The cradle holds the lower end of a 59 x 7.2 mm, 0.1 kg handheld upright in a quadcopter's cover; three are made a year. Heights are from the handheld's lower end and depths from its mid-thickness, screen side negative: the roof's underside is at +14.4 mm, and four 7.5 mm bosses with M3 threads end at +7.4 mm, at 27 mm to either side and at depths of -10.5 and +12.5 mm. The handheld has R8 lower corners and R5 back edges; a 26 x 5.6 mm dock plug reaches 8 mm below it, with its lead going down. Two rubber pads, 16 x 12 x 1.5 mm, bear on its front 17 mm either side of centre, against 20 N from a 26 mm wide leaf spring behind, whose two 2.9 mm tapping screws sit 34 mm apart at -5.5 mm.

The pocket has to guide the handheld onto its plug, so it copies the handheld's rounded back and corners, with 0.15 mm of play at each side. A handheld turned back to front does not fit. At three a year this shape is printed in ABS, upright, and the screws' countersinks close at 45° so that they need no support.

The body is 64 x 13 x 24 mm. Its top stops 0.4 mm short of the roof, so the four screws seat it on the bosses instead. The unlike boss depths don't stop it from being screwed on turned round: the bosses are 23 mm apart on both sides, so it then fits them 2 mm further back. Its pocket is then out of line with the roof's slot and the handheld doesn't go in, so mount it with the spring to the rear and try the handheld before the screws are tightened. Two posts, 10 mm wide, carry 4.5 mm thick lugs for these screws.

Recesses hold the rubber pads, and a 27 mm opening in the back lets the spring through. A 2 mm floor supports the plug, with a 20 mm slot for its lead. The spring's screws cut into 2.3 mm pilot holes.

The model, in build123d:

```python
"""Dock cradle. Takes the handheld's lower end and the dock plug.

The part's z = 0 is its underside, 10 mm below the handheld's lower end; the screen faces -y. Constants that end in _Z are heights in the quadcopter.
"""

from build123d import *

ARM_Z = 71
M3_CLEAR = 3.4
SINK_D = 7
POCKET_LEAD_IN = 0.5
CLAMP_H = 22
PLATE_T = 1.5
UPPER_Z = ARM_Z + CLAMP_H / 2
UPPER_TOP = UPPER_Z + PLATE_T
COVER_H = 73
ROOF_T = 1.6
COVER_FLOAT = 1.6                               # gap between the cover's rim and the plate under it
COVER_Z = UPPER_TOP + COVER_FLOAT
ROOF_Z = COVER_Z + COVER_H
PHONE_W, PHONE_T, PHONE_H, PHONE_R, PHONE_SHOWS = 59, 7.2, 111, 8, 95
PHONE_BACK_R = 5
PHONE_Z = ROOF_Z + PHONE_SHOWS - PHONE_H
POCKET_FRONT, POCKET_BACK = 0.3, 0.1            # play of the iPod touch 4: the liners bear in front, and the pocket has the shape of its back
POCKET_SIDE = 0.15
DOCK_BODY = (26, 5.6, 8)
CRADLE_W, CRADLE_T, CRADLE_Z = 64, 13, PHONE_Z - DOCK_BODY[2] - 2
CRADLE_SCREW_X, CRADLE_POST_D, CRADLE_LUG = 27, 10, 4.5
CRADLE_SCREW_Y = (-10.5, 12.5)                  # as the roof's bosses; a cradle turned round also fits them, 2 mm further back
ROOF_BOSS_H = 7
DOCK_PLAY = 0.5
DOCK_LEAD_SLOT = 20
CRADLE_GAP = 0.4                                # under the roof, so that the screws seat the cradle on its bosses
LINER, LINER_AT = (16, 12, 1.5), 17             # friction pads that the clip presses the handheld on
CLIP_W = 26
CLIP_FOOT = (42, 8)
CLIP_SCREW_PITCH = 34
CLIP_PILOT = 2.3
CLIP_Z = CRADLE_Z + 0.5
UP = (Align.CENTER, Align.CENTER, Align.MIN)
ROOF_BOSSES = [(x, y) for x in (-CRADLE_SCREW_X, CRADLE_SCREW_X) for y in CRADLE_SCREW_Y]


def pocket_section(z, side, flare=0):
    """The handheld's section with its play: square in front and round behind, so that it goes in one way only."""
    with BuildSketch(Plane.XY.offset(z), mode=Mode.PRIVATE) as section:
        with Locations((0, (POCKET_BACK - POCKET_FRONT) / 2)):
            Rectangle(PHONE_W + 2 * (side + flare), PHONE_T + POCKET_FRONT + POCKET_BACK + 2 * flare)
        fillet(section.vertices().group_by(Axis.Y)[-1], PHONE_BACK_R + flare)
    return section.sketch


def phone_form(width, thickness):
    """The handheld's outside: a flat face toward -y, and a back that is rounded on all sides."""
    with BuildPart(mode=Mode.PRIVATE) as form:
        with BuildSketch(Plane.XZ), Locations((0, PHONE_H / 2)):
            RectangleRounded(width, PHONE_H, PHONE_R)
        extrude(amount=thickness / 2, both=True)
        fillet(form.faces().sort_by(Axis.Y)[-1].edges(), PHONE_BACK_R)
    return form.part


ceiling, floor = ROOF_Z - ROOF_T - CRADLE_Z, PHONE_Z - CRADLE_Z
height, post_h = ceiling - CRADLE_GAP, ceiling - ROOF_BOSS_H
with BuildPart() as cradle:
    with BuildSketch():
        RectangleRounded(CRADLE_W, CRADLE_T, 2)
        SlotOverall(DOCK_LEAD_SLOT, DOCK_BODY[1], mode=Mode.SUBTRACT)
    extrude(amount=height)
    with BuildSketch(), Locations((0, sum(CRADLE_SCREW_Y) / 2)), GridLocations(2 * CRADLE_SCREW_X, 0, 2, 1):
        SlotCenterToCenter(CRADLE_SCREW_Y[1] - CRADLE_SCREW_Y[0], CRADLE_POST_D, rotation=90)
    extrude(amount=post_h)
    with Locations(*ROOF_BOSSES):
        Hole(M3_CLEAR / 2)
        Cylinder(SINK_D / 2, post_h - CRADLE_LUG, align=UP, mode=Mode.SUBTRACT)
        with Locations((0, 0, post_h - CRADLE_LUG)):
            Cone(SINK_D / 2, M3_CLEAR / 2, (SINK_D - M3_CLEAR) / 2, align=UP, mode=Mode.SUBTRACT)
    with Locations((0, (POCKET_BACK - POCKET_FRONT) / 2, floor)):
        add(phone_form(PHONE_W + 2 * POCKET_SIDE, PHONE_T + POCKET_FRONT + POCKET_BACK), mode=Mode.SUBTRACT)
    with BuildSketch(Plane.XY.offset(floor)):
        with Locations(*[(x, -PHONE_T / 2 - LINER[2] / 2) for x in (-LINER_AT, LINER_AT)]):
            Rectangle(LINER[0] + 0.6, LINER[2])
        with Locations((0, CRADLE_T / 2)):
            Rectangle(CLIP_W + 1, CRADLE_T)
    extrude(amount=height, mode=Mode.SUBTRACT)
    loft([pocket_section(height - POCKET_LEAD_IN, POCKET_SIDE), pocket_section(height, POCKET_SIDE, POCKET_LEAD_IN)], ruled=True, mode=Mode.SUBTRACT)
    with BuildSketch(Plane.XY.offset(floor - DOCK_BODY[2])):
        Rectangle(DOCK_BODY[0] + DOCK_PLAY, DOCK_BODY[1] + DOCK_PLAY)
    extrude(amount=height, mode=Mode.SUBTRACT)
    with Locations(Plane((0, CRADLE_T / 2, CLIP_Z + CLIP_FOOT[1] / 2 - CRADLE_Z), x_dir=(1, 0, 0), z_dir=(0, 1, 0))):
        with GridLocations(CLIP_SCREW_PITCH, 0, 2, 1):
            Hole(CLIP_PILOT / 2, 8)

result = cradle.part
```
